At the front of a towed vehicle this piece joins the tether's end fitting to a tongue 25 mm thick, through a 16 mm pin that is meant to part at 44.4 kN. Take the pin's axis as datum: the tongue's end has two flats 25 mm from it, which must stop the swivel at 45° either way. The end fitting has an M54 × 2 thread on a spigot 30 mm long, a 64 mm shoulder and, just under the shoulder, a groove 8 mm wide and 51 mm in diameter. A 9 mm electrical lead leaves the spigot on its axis and must turn out sideways at a 29 mm bend radius; a 5 mm lead comes in from the opposite side. It works in seawater, and four are needed a year.

Everything but the fork and the cross holes is round about one axis, so I turn it from 70 mm bar down to 64 mm, flush with the fitting's shoulder, and mill the fork afterwards. 316 stainless suits the sea and matches the parts it touches.

The slot is 25.4 mm wide, 0.2 mm clear on each side of the tongue. Its floor lies 25 mm from the pin, where the tongue's flats land as stops. Flats 52 mm apart leave two ears 13.3 mm thick. Across the pin hole they keep about 900 mm², or 49 MPa at 44.4 kN, so the pin parts long before the grip suffers.

The shoulder seats 110 mm from the pin, which puts the spigot's end at 80. The side outlet is at 51, and those 29 mm are the lead's bend radius. A 25 mm core bore and a 24 mm outlet let it turn; an 8 mm hole opposite admits the small lead. Left sharp, the edge where bore and outlet meet would be only 0.8 mm from the bent lead, and the edges of both side holes could chafe the leads as the grip swings. They are therefore rounded to a 2 mm radius, inside and out, which widens that gap to 1.6 mm. The bore ends flat, below the outlet, so that the rounding runs all the way round; 11 mm of metal remain between it and the slot. An M5 set screw enters the fitting's groove, so the thread cannot work loose.

CAD program (CadQuery, mm):

```python
"""Cable grip."""

import cadquery as cq

STOP_FLOOR = 25
TONGUE_T = 25
TONGUE_PLAY = 0.2
SHEAR_D = 16
GRIP_D, GRIP_FLATS, GRIP_MOUTH, GRIP_L, GRIP_OUTLET, GRIP_OUTLET_D = 64, 52, 26, 110, 51, 25
GRIP_THREAD, GRIP_THREAD_L, GRIP_ROOM = (54, 2), 32, 36
GRIP_EDGE = 2  # rounds the side holes' edges, inside and out, so that they don't chafe the leads
ARMOUR_GROOVE = (8, 51)
CUTTER_LEAD_D = 5
SIDES = (-1, 1)


def half_section(outline):
    """The sketch of a turned piece from its (diameter, z) corners."""
    return cq.Workplane("XZ").polyline([(d / 2, z) for d, z in outline]).close()


def chamfered_round(d, start, end, edge=1):
    """The outside of a plain round piece with both ends chamfered."""
    return [(d - 2 * edge, start), (d, start + edge), (d, end - edge), (d - 2 * edge, end)]


GRIP_OUTSIDE = chamfered_round(GRIP_D, -GRIP_MOUTH, GRIP_L)
GRIP_CORE_D = GRIP_THREAD[0] - GRIP_THREAD[1]
GRIP_INSIDE = [
    (GRIP_THREAD[0], GRIP_L),
    (GRIP_THREAD[0], GRIP_L - GRIP_THREAD_L),
    (GRIP_CORE_D, GRIP_L - GRIP_THREAD_L),
    (GRIP_CORE_D, GRIP_L - GRIP_ROOM),
]
# Flat-bottomed, and deep enough for the rounding to run right round the outlet's inner edge
GRIP_CORE_FLOOR = GRIP_OUTLET - 15
GRIP_SIDE_HOLES = (CUTTER_LEAD_D + 3, GRIP_OUTLET_D - 1)
GRIP_SET_D = 5


def make_cable_grip():
    grip = half_section(
        [(0, -GRIP_MOUTH), *GRIP_OUTSIDE, *GRIP_INSIDE, (0, GRIP_L - GRIP_ROOM)]
    ).revolve(360, (0, 0, 0), (0, 1, 0))

    below_stop = cq.Workplane(origin=(0, 0, STOP_FLOOR - GRIP_D))
    grip = grip.cut(
        below_stop.box(GRIP_D, TONGUE_T + 2 * TONGUE_PLAY, GRIP_D, centered=(True, True, False))
    )
    grip = grip.cut(
        below_stop.pushPoints([(0, s * (GRIP_FLATS + GRIP_D) / 2) for s in SIDES])
        .box(GRIP_D, GRIP_D, GRIP_D, centered=(True, True, False))
    )
    grip = grip.cut(cq.Workplane("XZ").circle(SHEAR_D / 2).extrude(GRIP_D, both=True))

    grip = grip.cut(
        cq.Workplane(origin=(0, 0, GRIP_CORE_FLOOR))
        .circle(GRIP_OUTLET_D / 2)
        .extrude(GRIP_L - GRIP_CORE_FLOOR)
    )
    for s, d in zip(SIDES, GRIP_SIDE_HOLES):
        grip = grip.cut(
            cq.Workplane("ZX", origin=(0, 0, GRIP_OUTLET)).circle(d / 2).extrude(s * GRIP_D)
        )
    grip = grip.cut(
        cq.Workplane("YZ", origin=(0, 0, GRIP_L - ARMOUR_GROOVE[0] / 2))
        .circle(GRIP_SET_D / 2)
        .extrude(GRIP_D)
    )

    return (
        grip.edges()
        .filter(
            lambda e: e.geomType() != "LINE"
            and abs(e.Center().z - GRIP_OUTLET) <= GRIP_OUTLET_D / 2
        )
        .fillet(GRIP_EDGE)
    )


result = make_cable_grip()
```
